This part joins a coffee reservoir's outlet tube to the tap's shank, just inside the wall of a hot-water tank. Measure depth inward from the wall's inner face. The wall is 1.21 mm thick with a 19.5 mm hole. The shank has a G3/8 male thread and reaches 13.8 mm deep. The stainless tube, 12.7 mm across, comes from the other side and ends at 18 mm. A silicone ring, 27.4 mm outside, 21 mm inside and 2 mm thick, seals against the wall and should be squeezed by a fifth. It must stay in place while the reservoir is lowered in. A nut outside the wall draws everything together. A tap may carry 100 N, 82 mm outside the wall. Coffee inside and water outside are near 95 °C. We need 3,000 a year, two per urn.

Coffee and hot water both touch it and the tube is welded in, so it is turned from 304 bar.

The face has a recess 27 mm wide and 1.6 mm deep. The 27.4 mm ring grips in it while the reservoir goes down. When the nut is tightened, the rim meets the wall and leaves the ring 1.6 mm thick, a squeeze of 0.4 mm, a fifth of 2 mm. The body is 30 mm across, which leaves a rim round the recess to bear on the wall and take the tap's tipping load.

The G3/8 thread runs 15.5 mm deep, past the shank's end. Behind it a 12.8 mm bore takes the tube. The body steps down to a 20 mm spigot, 4 mm long, where the tube is welded.

The part in CadQuery (millimetres):

```python
"""Outlet socket. Its recess holds the gasket while the reservoir is lowered in; its rim then bears on the wall"""

import cadquery as cq

SEAL_GAP = 1.6
PIPE, PIPE_CORE = (16.66, 1.337), 15.5  # G3/8 pipe thread at every wall fitting, and its tap drill for a two-thirds thread
TUBE_D = 12.7
SOCKET_L, SOCKET_DEEP, OUTLET_SOCKET_D, RECESS_D = 26, 18, 30, 27

result = (
    cq.Workplane("XY")
    .circle(OUTLET_SOCKET_D / 2)
    .extrude(4 - SOCKET_L)
    .faces(">Z")
    .chamfer(0.3)
    .faces("<Z")
    .workplane()
    .circle(10)
    .extrude(4)
    .faces(">Z")
    .workplane()
    .hole(TUBE_D + 0.1)
    .faces(">Z")
    .workplane()
    .hole(PIPE_CORE, SOCKET_DEEP)
    .faces(">Z")
    .workplane()
    .hole(PIPE[0], SOCKET_DEEP - 2.5)
    .faces(">Z")
    .workplane()
    .hole(RECESS_D, SEAL_GAP)
)
```
